A drone's power board, 140 × 94 × 2 mm, hangs under the battery bay and is to be buried in soft poured polyurethane resin; this part is its housing and the resin's vessel. From the board's centre, the bay's floor above has screw holes at (±78, ±40), and the board has holes at (±65, ±42). The battery pushes down on two contacts at x = ±14, whose pins end 22 mm from the middle. Sockets point down, 15 to 17 mm long, and must stay reachable: 10.2 × 21.2 mm at (±54, -33) and (±54, -7); 8.4 × 9 at (±38, -22) and (±38, 6); 12.8 × 9.8 at (±54, 22); 8.4 × 11 at (±36, 37) and (±12, 37); 12.5 × 11.8 at (22, -37); 8.1 × 7 at (-22, -37). Chemical splashes come from below. 200 a year.

Sixteen windows, twelve posts and 200 pieces a year do not pay for a mould, so I print the cover in ASA, open side up, which lets the posts grow from the floor without supports.

It is a tub of 170 × 104 × 17.4 mm with 2.1 mm walls. The board rests 10.8 mm above its outside, so the sockets stand 4 to 6 mm out of the floor. Each window is 0.3 mm larger all round than its socket, close enough to tape over while the resin is poured.

Four posts reach the rim and take the screws from the bay's floor; four shorter ones hold the board. Two 7 mm props at x = ±27 stand just clear of the contacts' pins and pass the battery's push to the tub's floor. That alone would not keep the board from bending: 2.1 mm of ASA has about a ninth of the stiffness of a 2 mm glass-epoxy board, and the resin is soft. So two more posts, at (±37, -8) beside the props, are screwed to the bay's floor like the other four. They are 13 mm across up to the board, which rests on their shoulders, then 9 mm up to the rim. I ask the board's designer for 9.5 mm holes at these two places, and the designer of the bay's floor for 4.5 mm screw holes.

The part in CadQuery (millimetres):

```python
"""Board cover. The tub in which the board is potted."""

import math
import cadquery as cq

ARMS = {"front right": (1, -1), "rear right": (1, 1), "rear left": (-1, 1), "front left": (-1, -1)}
BOARD_SEAT = 10.8
BOARD_SCREW = (65, 42)
BOX = (170, 104)
BOX_H = 17.4
BOX_WALL = 2.1
BOX_POST = (78, 40)
BOX_PROP_X = 27
BOX_HANGER = (37, -8)
WINDOW_PLAY = 0.3
SOCKETS = {"Power": (10.2, 21.2, 17), "Level": (8.1, 7, 15), "Rotor": (8.4, 9, 15), "Signal": (8.4, 11, 15), "Pump": (12.8, 9.8, 15), "Flight": (12.5, 11.8, 15)}
POWER_AT = {"front right": (54, -33), "rear right": (54, -7), "rear left": (-54, -7), "front left": (-54, -33)}
SIGNAL_AT = {"front right": (38, -22), "rear right": (38, 6), "rear left": (-38, 6), "front left": (-38, -22), "right pump": (54, 22), "left pump": (-54, 22),
             "right flow": (36, 37), "left flow": (-36, 37), "flight": (22, -37), "level": (-22, -37), "terrain": (12, 37), "rear radar": (-12, 37)}
SIGNAL_KIND = {**dict.fromkeys(SIGNAL_AT, "Signal"), **dict.fromkeys(ARMS, "Rotor"), "right pump": "Pump", "left pump": "Pump", "flight": "Flight", "level": "Level"}
SIDES = (1, -1)
QUADRANTS = [(1, 1), (-1, 1), (-1, -1), (1, -1)]

BOX_POSTS = [(a * BOX_POST[0], b * BOX_POST[1]) for a, b in QUADRANTS]
BOARD_SCREWS = [(a * BOARD_SCREW[0], b * BOARD_SCREW[1]) for a, b in QUADRANTS]
CONNECTORS = [*[("Power", at) for at in POWER_AT.values()], *[(SIGNAL_KIND[name], at) for name, at in SIGNAL_AT.items()]]

high, seat = BOX_H, BOARD_SEAT
hangers = [(k * BOX_HANGER[0], BOX_HANGER[1]) for k in SIDES]
floor = cq.Workplane("XY")
board = cq.Workplane("XY", origin=(0, 0, seat))
rim = cq.Workplane("XY", origin=(0, 0, high))

cover = (
    cq.Workplane("XY")
    .box(*BOX, high, centered=(True, True, False))
    .edges("|Z").fillet(6)
    .faces(">Z").shell(-BOX_WALL)
)

# props take the battery's push on its contacts
cover = cover.union(floor.pushPoints([(k * BOX_PROP_X, 0) for k in SIDES]).circle(7 / 2).extrude(seat))

# stepped posts pass that push on to the bay's floor
cover = cover.union(floor.pushPoints(hangers).circle(13 / 2).extrude(seat))
cover = cover.union(floor.pushPoints(hangers).circle(9 / 2).extrude(high))

post_centres = [(x + math.copysign(0.25, x), y) for x, y in BOX_POSTS]
cover = cover.union(floor.pushPoints(post_centres).rect(10.5, 10).extrude(high))
cover = cover.cut(rim.pushPoints(hangers + BOX_POSTS).circle(3.5 / 2).extrude(-14))

cover = cover.union(floor.pushPoints(BOARD_SCREWS).circle(7 / 2).extrude(seat))
cover = cover.cut(board.pushPoints(BOARD_SCREWS).circle(2.4 / 2).extrude(BOX_WALL - seat))

for kind, (x, y) in CONNECTORS:
    width, length = (size + 2 * WINDOW_PLAY for size in SOCKETS[kind][:2])
    cover = cover.cut(cq.Workplane("XY").box(width, length, 3 * BOX_WALL).translate((x, y, 0)))

result = cover
```
